Housing of the gearbox that drives an unmanned helicopter's two rotors. Datum: middle shaft's axis, midway between the masts; x port, y aft, z up, mm.
- Shafts along y at x −100, 0, 100. Spur gears 104 across at the front; a 121 bevel wheel on each mast.
- Masts cross the outer shafts at y 0, leaning 12° outward. Mast tubes: 50 spigot; 76 flange seated 68 up the mast; six M5 on a 64 circle, one pair fore and aft.
- Covers at y −82 and 66 on 0.5 gaskets: M4 at x/z ±30/−55, ±93/−62.5, ±156/−56, ±168/−6, ±167/48, ±100/64, ±33/72; 4 mm dowels ±128/−62.
- Feet at z −68: M6 at x ±143, y −58 and 42; 4 mm dowels at y −74.
- M8 sensor in port roof, y −74; M8 breather starboard, y −56.
- Before the outer shafts go in, a key must reach each mast's foot along its axis.
- 65 N m, 555 N per mast; splash oil; salt air.
- 25 a year.

At 25 a year a casting pattern doesn't pay, so I mill the case from a block of 6061-T6 and anodise it against salt. Both ends are open, and a cutter reaches half of the 147 mm length from each side. Inside corners of 8.5 mm radius let that cutter be 16 mm thick, stiff enough for 74 mm of reach.

The side walls are 4 mm, with a round boss wherever a cover screw needs more metal. The roof has two slopes, each square to its mast and 10 mm thick, so that the tubes' spigots and M5 threads have depth. Over the feet the floor thickens to 19 mm, which keeps the 12 mm deep M6 threads blind and the oil in. Four pockets in the sole take out metal between the feet and leave 4.5 mm of floor. Under each mast an M14 × 1.5 plug hole on the mast's axis lets the key through, but only while the outer shaft is out, since that shaft crosses the same axis. So the screw in the mast's foot is tightened before the shaft goes in, and to reach it later the shaft must first come out.

The part in CadQuery (millimetres):

```python
"""Gear case."""

import math
import cadquery as cq

SIDES = (1, -1)  # port, starboard
PITCHES = {3: 0.5, 4: 0.7, 5: 0.8, 6: 1, 8: 1.25, 10: 1.5, 12: 1.75, 14: 1.5}  # ISO coarse threads, and the fine one of a screw plug


def sin(degrees):
    return math.sin(math.radians(degrees))


def cos(degrees):
    return math.cos(math.radians(degrees))


def polar(radius, count, start=0):
    return [(radius * cos(start + 360 * k / count), radius * sin(start + 360 * k / count)) for k in range(count)]


def both(points):
    """Each point and its mirror image across x = 0."""
    return [(s * x, y) for x, y in points for s in SIDES]


def symmetric(half):
    """A whole outline from its right half, which runs from the bottom to the top."""
    return [*half, *[(-x, y) for x, y in reversed(half)]]


def at(x, y, z):
    return cq.Location(cq.Vector(x, y, z))


def turned(axis, degrees):
    return cq.Location(cq.Vector(0, 0, 0), cq.Vector(*axis), degrees)


def drilled(body, places, d, depth, kind):
    """Cuts the same hole at each place, from its origin along its z."""
    r, core = d / 2, (d - PITCHES.get(d, 0)) / 2
    mouth = [(r + 0.5, -0.2), (r + 0.5, 0), (r, 0.5)] if kind == "seat" else [(r, -0.2)]
    foot = {
        "tap": [(core, depth), (core, depth + 3 * PITCHES.get(d, 0))],
        "ream blind": [(r - 0.1, depth), (r - 0.1, depth + 1.5)],
        "ream to floor": [(0.2, depth + 0.2 * d)],
    }.get(kind, [])
    line = [(0, -0.2), *mouth, (r, depth), *foot]
    tool = cq.Workplane("XZ").polyline([*line, (0, line[-1][1])]).close().revolve(360, (0, 0, 0), (0, 1, 0)).val()
    return body.cut(cq.Workplane(obj=cq.Compound.makeCompound([tool.moved(place) for place in places])))


LEAN = 12  # of each mast, outward: a blade clears the other head with teeter, pitch and lag all at their ends
SPUR_MODULE = 2
SPUR_TEETH = 50
SHAFT_X = SPUR_MODULE * SPUR_TEETH  # the side shafts; the input shaft lies between them
MAST_AXES = [at(s * SHAFT_X, 0, 0) * turned((0, 1, 0), s * LEAN) for s in SIDES]
TUBE_TURN = 195  # of the port tube about its mast; with the 15 in FLANGE_HOLES it puts one pair of screws fore and aft
TUBE_AT = [axis * turned((0, 0, 1), TUBE_TURN + turn) for axis, turn in zip(MAST_AXES, (0, 180))]
FLIP = turned((1, 0, 0), 180)
CASE_FRONT, CASE_REAR, GASKET = -82, 66, 0.5  # the covers' inner faces; the gasket as fitted, which is 0.6 when free
CASE_HALF, CASE_TOP, CASE_FLOOR, CASE_FOOT, CASE_WALL = 174, 78, -61, -68, 4
ROOF_IN, ROOF_OUT = 58, 68  # along the mast
CASE_CORNER = 8.5
SPUR_HUB = 16
COVER_SCREWS = both([(30, -55), (93, -62.5), (156, -56), (168, -6), (167, 48), (100, 64), (33, 72)])
COVER_DOWELS = both([(128, -62)])
FOOT_X, FOOT_YS = 143, (-58, 42)
FEET = both([(FOOT_X, y) for y in FOOT_YS])
SPIGOT_D = 50
FLANGE_HOLES = polar(32, 6, 15)
PICKUP_AT = MAST_AXES[0] * at(0, CASE_FRONT + SPUR_HUB / 2, ROOF_OUT)
BREATHER_AT = MAST_AXES[1] * at(0, -56, ROOF_OUT)
PLUG_D, PLUG_LENGTH = 14, 10  # DIN 906; with a plug and the outer shaft above it out, a straight key reaches the screw in the mast's foot
POCKET_LAND = 16  # at each end of the sole, for the covers' screws


def roof(along, x=None, z=None):
    """A point of the case's section on the plane that crosses the port mast so far up."""
    return (x, (along - (x - SHAFT_X) * sin(LEAN)) / cos(LEAN)) if z is None else (SHAFT_X + (along - z * cos(LEAN)) / sin(LEAN), z)


def case_room():
    """The section of the room inside, with the corners that a cutter leaves."""
    inner = CASE_HALF - CASE_WALL
    points = symmetric([(122, CASE_FLOOR + CASE_WALL), (136, -49), (162, -49), (inner, -39), roof(ROOF_IN, inner), roof(ROOF_IN, z=CASE_TOP - CASE_WALL)])
    sharp = cq.Sketch().polygon([*points, points[0]]).push(COVER_SCREWS).circle(5, mode="s").reset().wires().val()
    return cq.Sketch().face(sharp.offset2D(-CASE_CORNER, "arc")[0].offset2D(CASE_CORNER, "arc")[0])


length = CASE_REAR - CASE_FRONT - 2 * GASKET
rear = (0, CASE_REAR - GASKET, 0)

case = (
    cq.Workplane("XZ", origin=rear)
    .polyline(symmetric([(56, CASE_FLOOR), (68, CASE_FOOT), (156, CASE_FOOT), (CASE_HALF, -44), roof(ROOF_OUT, CASE_HALF), roof(ROOF_OUT, z=CASE_TOP)]))
    .close()
    .extrude(length)
)
case = case.edges("|Y").filter(lambda e: abs(e.Center().x) > 64).fillet(5)
case = case.edges("|Y").filter(lambda e: abs(e.Center().x) < 64).fillet(12)
case = case.cut(cq.Workplane("XZ", origin=rear).placeSketch(case_room()).extrude(length))

# In the sole, ahead of each plug and behind it.
for near, far in ((-14, CASE_FRONT + POCKET_LAND), (14, CASE_REAR - POCKET_LAND)):
    case = case.cut(
        cq.Workplane("XY", origin=(0, 0, CASE_FOOT))
        .pushPoints(both([((46 + 118) / 2, (near + far) / 2)]))
        .rect(118 - 46, abs(far - near))
        .extrude(CASE_FLOOR - CASE_FOOT - 0.5)
        .edges("|Z")
        .fillet(CASE_CORNER)
    )

# The seats of the mast tubes, their six screws each, and the speed pickup and the breather.
deep = ROOF_OUT - ROOF_IN + 1
case = drilled(case, [tube * at(0, 0, ROOF_OUT) * FLIP for tube in TUBE_AT], SPIGOT_D, deep, "seat")
case = drilled(case, [PICKUP_AT * FLIP, BREATHER_AT * FLIP], 8, deep, "tap through")
case = drilled(case, [tube * at(x, y, ROOF_OUT) * FLIP for tube in TUBE_AT for x, y in FLANGE_HOLES], 5, deep, "tap through")

# The feet, their dowels and the plugs.
case = drilled(case, [at(x, y, CASE_FOOT) for x, y in FEET], 6, 12, "tap")
case = drilled(case, [at(s * FOOT_X, -74, CASE_FOOT) for s in SIDES], 4, 9, "ream to floor")
case = drilled(case, [axis * at(0, 0, CASE_FOOT - 3.5) for axis in MAST_AXES], PLUG_D, PLUG_LENGTH + 5.5, "tap through")

# The covers' screws and dowels.
for y, way in ((CASE_FRONT + GASKET, 1), (CASE_REAR - GASKET, -1)):
    inward = turned((1, 0, 0), -90 * way)
    case = drilled(case, [at(x, y, z) * inward for x, z in COVER_SCREWS], 4, 10, "tap")
    case = drilled(case, [at(x, y, z) * inward for x, z in COVER_DOWELS], 4, 9, "ream blind")

result = case
```
